Splash water must be kept out from under a sheet-steel capacitor box that stands on a motor's round shell, 83 mm in radius and warm in use, and leans 11.5° to the right of upright, seen from the front. With the shell's line under the box's middle, here called the crown line, and the box's middle as datum, the box's end walls stand at 73 mm to front and rear with edges curved to 84.6 mm radius, and its side flanges touch that same radius 50° either side of the crown. Two screws on the crown line, 62 mm to front and rear, pass through steel spacers 12 mm across and 1.6 mm thick, and a cable grommet with a 16 mm lip sits 57 mm to the rear and 25.5° to the left, seen from the front; 3,000 sets are built a year.

The spacers fix the gap at 1.6 mm, so a 2 mm sheet is squeezed by 20%: enough to seal under thin sheet edges without bowing them. EPDM stands the warm shell and the water.

The gasket is one flat piece cut on a steel-rule die and bent round the shell when fitted, so no curved mould is needed. It covers 100° of the shell, out to the line where the side flanges touch. At 154 mm long it passes each end wall by 4 mm, which allows for a box set slightly off its place.

Two 13.5 mm holes clear the spacers, so that steel meets steel and the rubber cannot alter the gap. A 19 mm hole leaves 1.5 mm round the grommet's lip.

The model, in CadQuery:

```python
"""Box gasket.

The origin is on the shell's axis at the box's middle, with Y toward the crown line and Z to the front.
SHELL_SCREWS and GROMMETS are (angle, z) from the motor's front face, with the shell's top at 90 degrees; PAD_HOLES brings them to this origin.
"""

from math import cos, radians, sin
import cadquery as cq

SHELL_D = 166
TOP_BOX_Z = -134
TOP_BOX_TILT = 11.5
PAD_T = 2
PAD_ARC = 100
PAD_L = 154
BOX_SCREW_Z = 62
SHELL_SCREWS = [(90 - TOP_BOX_TILT, TOP_BOX_Z + side * BOX_SCREW_Z) for side in (1, -1)]
GROMMET_ROOM = 19
GROMMETS = [(104, -191)]


def radial(angle, z, radius=SHELL_D / 2):
    """A place on a cylinder about Z that looks outward."""
    x, y = cos(radians(angle)), sin(radians(angle))
    return cq.Workplane(cq.Plane(origin=(radius * x, radius * y, z), xDir=(0, 0, -1), normal=(x, y, 0)))


PAD_HOLES = [(angle + TOP_BOX_TILT, z - TOP_BOX_Z, d) for (angle, z), d in zip([*SHELL_SCREWS, GROMMETS[0]], (13.5, 13.5, GROMMET_ROOM))]

pad = (
    cq.Workplane("XZ")
    .moveTo(SHELL_D / 2 + PAD_T / 2, 0)
    .rect(PAD_T, PAD_L)
    .revolve(PAD_ARC, (0, 0, 0), (0, 1, 0))
    .rotate((0, 0, 0), (0, 0, 1), 90 - PAD_ARC / 2)
)
for angle, z, d in PAD_HOLES:
    pad = pad.cut(radial(angle, z).workplane(offset=-2).circle(d / 2).extrude(5))

result = pad
```
